This part joins the two side rails of a spraying drone at the nose and carries its electronics. Measure x from the middle, s forward and h up from the rails' centre line; the rails slope 11° down toward the nose.
- Rails: inner faces at x = ±171, 60 mm high. M6 bolts come through at (s, h) = (311, 19), (318, −20), (368, −17), (416, 20), (416, 2).
- Each rail brings in 340 N and a bending moment of 240 N m from its arm.
- Circuit board 232 × 96: six M3 screws at x = 0, ±110 and s = 328, 412; underside at h = −3, with modules hanging 20 mm below.
- Load cell: centre of seat at s = 297, h = 76, leaning 12° back; two M3 screws 34 apart; 220 N.
- Nose pan: M4 from below at (x, s) = (±55, 402), (0, 386).
- Cables: a 30 mm way at s = 388, h = 0 each side; a loom toward the tail at x = ±143, h = 14.
- Splashed and hosed. 30,000 a year.

The frame has to be a beam, a board tray and a load-cell stand at once. At 30,000 a year one A380 die casting does all three; a welded box would need each boss added by hand.

It is an open tray 57 mm high with a 2.5 mm floor. The arm's 240 N m becomes a couple of about 6 kN between upper and lower bolts, some 39 mm apart, so the ends are thickened to about 9 mm where the M6 threads run. The rear wall is notched from the top for each loom. That takes nearly half its height, so the wall grows to 7.5 mm there.

Six posts hold the board high enough for its modules to clear the floor. The load cell stands on a hollow tower with 3.5 mm walls, cored from below. Four floor windows save about 40 g. Four 8 mm drains lie at the front edge, the lowest place with the nose down. Threads are tapped after casting.

CAD program (CadQuery, mm):

```python
"""Front frame. A die-cast tray between the rails that carries a board"""

from math import cos, radians, tan
import cadquery as cq

SIDES = (1, -1)
DRAFT = 1
PITCH = {3: 0.5, 4: 0.7, 6: 1}
RAIL_X = 195
RAIL_W = 24
RAIL_H = 60
RAIL_Z = 564
RAIL_FALL = 11
RAIL_IN = RAIL_X - RAIL_W
FRAME_WALL, FRAME_END, FRAME_FLOOR, FRAME_TOP = 3.5, 6, 2.5, 27
WAY_D, LOOM_X = 30, 143  # cable ways through rail and fork, and into the front frame
CELL_H = 12
CELL_PITCH = 34
CELL_AHEAD = 221
FLOOR_DRAINS, FLOOR_DRAIN_D = (-140, -80, 80, 140), 8  # at the low edge of each frame's floor
WAY = 388
BOLTS = [(311, 19), (318, -20), (368, -17), (416, 20), (416, 2)]
FRAME = (300, 430)
FLOOR_SCREWS = [(55, 402), (-55, 402), (0, 386)]
TANK_SEAM = 85
TANK_SEAT = RAIL_Z + (RAIL_H / 2 + CELL_H) / cos(radians(RAIL_FALL)) - TANK_SEAM * tan(radians(RAIL_FALL))
SIGNAL_S = 370
SIGNAL_H = -3
SIGNAL_SCREWS = [(x, y) for x in (-110, 0, 110) for y in (42, -42)]

# the front load cell's seat, in the frame of the rails
FRONT_CELL = cq.Location(cq.Plane((0, TANK_SEAM, TANK_SEAT), (1, 0, 0), (0, -1, 60))) * cq.Location((0, CELL_AHEAD, -CELL_H))
CELL_TOWER = cq.Plane(cq.Location((0, 0, 0), (1, 0, 0), RAIL_FALL) * cq.Location((0, 0, -RAIL_Z)) * FRONT_CELL)


def rect(width, depth, r=0):
    sketch = cq.Sketch().rect(width, depth)
    return sketch.vertices().fillet(r) if r else sketch


def prism(x0, x1, y0, y1, r, z0, z1, draft=DRAFT):
    """A rectangle with corner radius r, extruded from z0 to z1, narrowing by the draft."""
    inset = abs(z1 - z0) * tan(radians(draft))
    width, depth = abs(x1 - x0), abs(y1 - y0)
    start = rect(width, depth, r)
    end = rect(width - 2 * inset, depth - 2 * inset, max(r - inset, 0.2) if r else 0)
    return (
        cq.Workplane("XY", origin=((x0 + x1) / 2, (y0 + y1) / 2, 0))
        .placeSketch(start.moved(cq.Location((0, 0, z0))), end.moved(cq.Location((0, 0, z1))))
        .loft(ruled=True)
    )


def peg(start, way, d, length, draft):
    return cq.Solid.makeCone(d / 2, d / 2 - length * tan(radians(draft)), length, cq.Vector(*start), cq.Vector(*way))


def tapped(at, along, d, depth):
    """A tapped hole with the drill's point; its core hole is two pitches deeper."""
    r = d / 2
    core, deep = r - PITCH[d] / 2, depth + 2 * PITCH[d]
    tool = (
        cq.Workplane("XZ")
        .polyline([(0, 0), (r, 0), (r, depth), (core, depth), (core, deep), (0, deep + 0.6 * core)])
        .close()
        .revolve(360, (0, 0, 0), (0, 1, 0))
    )
    return tool.val().moved(cq.Location(cq.Plane(origin=at, normal=along)))


def cell_tower(inset=0):
    """The hollow tower under the front load cell."""
    s = CELL_TOWER.origin.y
    tower = prism(-28 + inset, 28 - inset, s - 17 + inset, s + 17 - inset, 6 - inset, -RAIL_H / 2 - bool(inset), 95, 1.5)
    above = cq.Workplane(CELL_TOWER).workplane(offset=-1.5 * inset).rect(100, 100).extrude(50 + 1.5 * inset)
    return tower.cut(above)


(s0, s1), low, floor = FRAME, -RAIL_H / 2, FRAME_FLOOR - RAIL_H / 2
inside = RAIL_IN - FRAME_END
board_posts = [(x, SIGNAL_S + y) for x, y in SIGNAL_SCREWS]

lean = (FRAME_TOP - low) * tan(radians(0.7))
body = (
    cq.Workplane("YZ")
    .polyline([(s0, low), (s1, low), (s1 - lean, FRAME_TOP), (s0 + lean, FRAME_TOP)])
    .close()
    .extrude(RAIL_IN, both=True)
)
tray = prism(-inside, inside, s0 + FRAME_WALL + 0.5, s1 - FRAME_WALL - 0.5, 0, FRAME_TOP + 4, floor)
body = body.cut(tray.edges().fillet(3))

# bosses for the bolts, and posts for the screws
for y0, y1, top in [(s0 + 1, 317, FRAME_TOP), (s0 + 1, 324, -14), (362, 374, -11), (410, s1 - 1, FRAME_TOP)]:
    for side in SIDES:
        body = body.union(prism(side * (RAIL_IN - 9.6), side * (RAIL_IN - 2), y0, y1, 1.5, low, top))
for x, y in board_posts:
    body = body.union(peg((x, y, floor - 1), (0, 0, 1), 8.5, SIGNAL_H - floor + 1, 1.5))
for x, y in FLOOR_SCREWS:
    body = body.union(peg((x, y, floor - 1), (0, 0, 1), 10, 3.5, 3))

body = body.union(cell_tower()).cut(cell_tower(FRAME_WALL))

# thicker wall around the looms, and their open ways
for side in SIDES:
    thick = (
        cq.Workplane("XY", origin=(0, 0, low))
        .polyline([(side * 75, s0 + 2), (side * 120, s0 + 7.5), (side * 152, s0 + 7.5), (side * inside, s0 + 2)])
        .close()
        .extrude(FRAME_TOP - low, taper=0.7)
    )
    body = body.union(thick)
loom = (
    cq.Sketch()
    .polygon([(12, 2), (17, FRAME_TOP + 1), (-17, FRAME_TOP + 1), (-12, 2), (12, 2)])
    .vertices("<Y")
    .fillet(10)
)
for side in SIDES:
    body = body.cut(cq.Workplane("XZ", origin=(side * LOOM_X, s0 + 9, 0)).placeSketch(loom).extrude(12))

# openings in the floor
for x in (-138, -72, 72, 138):
    body = body.cut(prism(x - 16, x + 16, 342, 390, 6, floor + 1, low - 1, 3))
for x in FLOOR_DRAINS:
    body = body.cut(peg((x, s1 - 12.5, floor + 1), (0, 0, -1), FLOOR_DRAIN_D, 5, 3))

for side in SIDES:
    body = body.cut(peg((side * (RAIL_IN + 1), WAY, 0), (-side, 0, 0), WAY_D + 1, 10, 2))

# tapped holes
holes = [tapped((x, y, SIGNAL_H), (0, 0, -1), 3, 8) for x, y in board_posts]
holes += [tapped((x, y, low), (0, 0, 1), 4, 7) for x, y in FLOOR_SCREWS]
for side in SIDES:
    holes += [tapped((side * RAIL_IN, s, h), (-side, 0, 0), 6, 13) for s, h in BOLTS]
    holes.append(tapped(CELL_TOWER.toWorldCoords((side * CELL_PITCH / 2, 0, 0)), CELL_TOWER.zDir * -1, 3, 7))
for hole in holes:
    body = body.cut(cq.Workplane(obj=hole))

result = body
```
